- Keeps a drive sprocket's hub on its motor shaft, on a tracked machine that reverses often and takes knocks through the sprocket.
- Hub end: 45 mm in diameter; between its chamfers a flat ring is left, 43 mm outside and 26 mm inside.
- Shaft: 25 mm, ending 1 mm below the hub's end face, with an M10 thread 25 mm deep in its centre.
- Screw: M10 × 25, class 8.8, on a lock washer 22 mm wide and 1.6 mm thick; tightened to 27 kN.
- The part bridges the shaft's end and must press on the hub only.
- Wet, muddy surroundings.
- Needed: 600 a year.

The screw presses near the middle while the hub carries the rim, so the washer works as a small plate in bending. Taking the forces at the mean radii of the two contact rings, 8.25 and 17.25 mm, the moment across a diameter is 27,000 × 9 / π = 77 N m.

At 8 mm thickness the section left beside the 11 mm hole is 34 × 8² / 6 = 363 mm³, and the stress about 213 MPa. Mild steel would be near its yield before the first knock. 42CrMo4, hardened and tempered to 40 HRC, has several times that strength.

More thickness would cost thread. With 8 mm, the lock washer and the 1 mm gap, 14.4 mm of the screw still engage. The outside is 45 mm, the same as the hub's end. A plain ring like this is laser cut from plate before hardening.

The model, in CadQuery:

```python
"""End washer."""

import cadquery as cq

CLEARANCE = {4: 4.5, 5: 5.5, 6: 6.6, 8: 9, 10: 11, 12: 13}  # screw holes
END_WASHER_D, END_WASHER_T = 45, 8

outside = END_WASHER_D
bore = CLEARANCE[10]
length = END_WASHER_T

result = cq.Workplane("XY").circle(outside / 2).circle(bore / 2).extrude(length)
```
